- An axle for one of the four wheels on which a breaker's body rolls in its slide rails.
- It stands on the outer face of the body's side plate: mild steel, 3 mm thick, with a 10 mm hole. A moulded housing can lie 2 mm from the plate's inner face.
- The wheel is 18 mm across, bored 12 mm and 6.4 mm long. It turns freely, 0.2 mm clear of the plate.
- The rail's slot is 18.2 mm high. The rail goes on sideways over the fitted wheel; only then is the wheel secured.
- Load: the 55 kg body weighs 540 N. With 250 N on its charging grip and about 140 N from its hold-down hooks, the front pair carries 930 N, so 465 N a wheel, 3.4 mm from the plate. The hook force is an estimate to be tested.
- Greased once, for life.
- Yearly need: 6,000.

Sheet of 3 mm is too thin to hold an overhung axle by a press fit alone, so the stud is welded in. That decides the material: S235 welds well, which free-cutting steel does not. It is turned from bar.

A 10 mm spigot fills the plate's hole, and the step up to the journal sets the depth and squares the stud. The spigot's inner end has a 1.5 mm bevel. The weld bead lies in it and can be dressed flush, so nothing reaches toward the housing 2 mm away.

The journal is 11.95 mm, a running fit in the 12 mm bore. A fixed head large enough to keep the wheel on could still pass the rail's slot, but it would stop the wheel from going onto the welded stud, so the outer end has a groove for a clip instead. The groove begins 6.8 mm from the plate, which gives the 6.4 mm wheel 0.4 mm of end play.

Bending at the plate is slight: 465 N x 3.4 mm / 98 mm3 = 16 MPa.

CAD program (build123d, mm):

```python
"""Wheel stud."""

from build123d import *

SHEET = 3
WELD_BEVEL = 1.5
RUN = 0.05
RAIL_T = 6
CLIPS = {4: (3.2, 7, 0.6), 6: (4, 9, 0.7), 8: (6, 12, 0.7), 10: (8, 16, 1), 12: (9, 18.5, 1.1), 14: (12, 23, 1.3)}  # DIN 6799 by shaft


def outline(*corners):
    """A polygon; a third number rounds that corner."""
    if sum(a[0] * b[1] - a[1] * b[0] for a, b in zip(corners, corners[1:] + corners[:1])) < 0:
        corners = corners[::-1]
    with BuildSketch() as sketch:
        Polygon(*[c[:2] for c in corners], align=None)
        for radius in sorted({c[2] for c in corners if len(c) > 2}):
            fillet([sketch.vertices().sort_by_distance((*c[:2], 0))[0] for c in corners if c[2:] == (radius,)], radius)
    return sketch.sketch


def turned(start, *steps, bore=0, lead=0.3, welded=False):
    """A round piece along z from start; each step is a diameter and where it ends. Both ends are chamfered, a welded start deeply, for the bead."""
    corners, z, bevel = [], start, WELD_BEVEL if welded else lead
    for d, end in steps:
        corners += [(d / 2, z), (d / 2, end)]
        z = end
    (first, _), (last, _) = corners[0], corners[-1]
    corners = [(bore / 2, start), (first - bevel, start), (first, start + bevel), *corners[1:-1], (last, z - lead), (last - lead, z), (bore / 2, z)]
    revolve(Plane.XZ * outline(*corners), Axis.Z)


def groove(d, at):
    """The steps of a running shaft up to and through the groove for its clip."""
    return [(d - RUN, at), (CLIPS[d][0], at + CLIPS[d][2] + 0.05)]


def clip_end(d, at):
    return [*groove(d, at), (d - RUN, at + CLIPS[d][2] + (1.3 if d < 10 else 2.1))]


with BuildPart() as part:
    turned(-SHEET, (10, 0), *clip_end(12, RAIL_T + 0.8), welded=True)

result = part.part
```
